In a gripper's finger linkage, this piece ties a fixed base to a swinging finger holder. It has two parallel pivots on M3 × 30 bolts, 20 mm apart, and at each it must take a tongue 19.4 mm wide: 5 mm in radius at the base, 6 mm at the holder except for its heel. The angle between the link and the holder's own pivot line runs from 55° closed to 122.5° open. There the opening has to end: a flat heel on the holder, 19.4 mm wide, arrives square to the link's length, 6 mm below the upper pivot and reaches 6 mm outside the line of the pivots. At a stall the heel pushes along the link with 400 N, and the upper bolt pulls with about 550 N; normal work is some 25 N. It is used indoors, and 400 are made a year.

Both neighbours are tongues, so the link is a fork at each end: two plates with a 20 mm gap, joined by a web. The web sits on the outer side, where the heel arrives. It is 4.2 mm thick and 8 mm long, and starts 6 mm from each pivot. Less its 1.2 mm chamfer, its end gives the heel 3 mm × 19.4 mm, so 400 N is 7 MPa.

Each plate is 6.2 mm thick. Hexagon pockets 3.5 mm deep take the bolt's head and its lock nut, and keep the nut from turning. That leaves 2.7 mm of plate round the bolt, of which 0.3 mm is lead-in and 2.4 mm bears: 550 / (2 × 2.4 × 3) = 38 MPa at a stall, which PETG bears with little reserve.

It is printed on its outer side, so the layers lie along the pull. The eyes, 6 mm in radius, therefore run out to that side at 45° and need no support. Both are drilled in line, 3.2 mm, so that the bolts pass freely. Their nuts hold them still in the link, and the tongues turn on them.

The part in CadQuery (millimetres):

```python
"""Link. Two plates and a web in one piece. It is printed on its outer side, so the eyes run out to that side at 45 degrees.
It lies here as printed: the origin is on one pivot, x runs to the other, and the outer side is at -z. Either end can be the upper one."""

from math import radians, sqrt, tan
import cadquery as cq

PIVOT_HOLE = 3.2  # clears an M3 bolt
NUT = {2: (4, 1.6), 3: (5.5, 2.4)}  # ISO 4032: across flats, height
TRAP_PLAY = 0.3  # of a nut in its pocket
PIVOT_GRIP = 25.4  # between the floors of the pockets for head and lock nut, which is only run up snug
LEAD_IN, EDGE_BREAK = 0.5, 0.3
LINK_L = 20
FORK_GAP = 20
EYE_R = 6  # of links and holders
LINK_W = 32.4
WEB_T, WEB_CLEAR, WEB_CHAMFER = 4.2, 6, 1.2  # joins the two plates on the outer side, and stops the holder's heel


def side_plane(y):
    """A sketch plane across the pivot bolts at y: its x is the piece's x, its y the piece's z, and it faces -y."""
    return cq.Workplane("XZ", origin=(0, y, 0))


def nut_trap(plane, d, play=TRAP_PLAY):
    """A hexagon with a corner along the sketch's y."""
    return plane.polygon(6, NUT[d][0] + play, circumscribed=True)


def pivot_bore(width):
    """The hole of a cross bolt, along y, with a lead-in at each face."""
    radius, half = PIVOT_HOLE / 2, width / 2
    return (
        cq.Workplane("XY")
        .polyline([(0, -half), (radius + EDGE_BREAK, -half), (radius, EDGE_BREAK - half), (radius, half - EDGE_BREAK), (radius + EDGE_BREAK, half), (0, half)])
        .close()
        .revolve(360, (0, 0), (0, 1))
    )


def pivot_pockets(width):
    """Hexagon pockets in both faces of a fork, for the lock nut and the bolt's head."""
    pocket = nut_trap(side_plane(-PIVOT_GRIP / 2), 3).extrude((width - PIVOT_GRIP) / 2 - EDGE_BREAK)
    lead_in = nut_trap(side_plane(EDGE_BREAK - width / 2), 3).workplane(offset=EDGE_BREAK)
    lead_in = nut_trap(lead_in, 3, TRAP_PLAY + 2 * EDGE_BREAK).loft()
    return pocket.union(lead_in).mirror("XZ", union=True)


slant, corner = EYE_R * sqrt(0.5), EYE_R * tan(radians(22.5))
link = (
    cq.Workplane("XZ")
    .moveTo(-slant, -slant)
    .lineTo(-corner, -EYE_R)
    .lineTo(LINK_L + corner, -EYE_R)
    .lineTo(LINK_L + slant, -slant)
    .threePointArc((LINK_L + slant, slant), (LINK_L, EYE_R))
    .lineTo(0, EYE_R)
    .threePointArc((-slant, slant), (-slant, -slant))
    .close()
    .extrude(LINK_W / 2, both=True)
)

# The fork at each end, with lead-ins
fork = (
    cq.Workplane("YZ", origin=(-EYE_R, 0, 0))
    .polyline([
        (-FORK_GAP / 2, -EYE_R),
        (FORK_GAP / 2, -EYE_R),
        (FORK_GAP / 2, EYE_R - LEAD_IN),
        (FORK_GAP / 2 + LEAD_IN, EYE_R),
        (-FORK_GAP / 2 - LEAD_IN, EYE_R),
        (-FORK_GAP / 2, EYE_R - LEAD_IN),
    ])
    .close()
    .extrude(LINK_L + 2 * EYE_R)
)
link = link.cut(fork)

# The web; its inner edges are chamfered to clear the tongues
web_top = WEB_T - EYE_R
web = (
    cq.Workplane("XZ")
    .polyline([
        (WEB_CLEAR, -EYE_R),
        (LINK_L - WEB_CLEAR, -EYE_R),
        (LINK_L - WEB_CLEAR, web_top - WEB_CHAMFER),
        (LINK_L - WEB_CLEAR - WEB_CHAMFER, web_top),
        (WEB_CLEAR + WEB_CHAMFER, web_top),
        (WEB_CLEAR, web_top - WEB_CHAMFER),
    ])
    .close()
    .extrude(FORK_GAP / 2, both=True)
)
link = link.union(web)

# The two eyes
for x in (0, LINK_L):
    link = link.cut(pivot_bore(PIVOT_GRIP).translate((x, 0, 0)))
    link = link.cut(pivot_pockets(LINK_W).translate((x, 0, 0)))

result = link
```
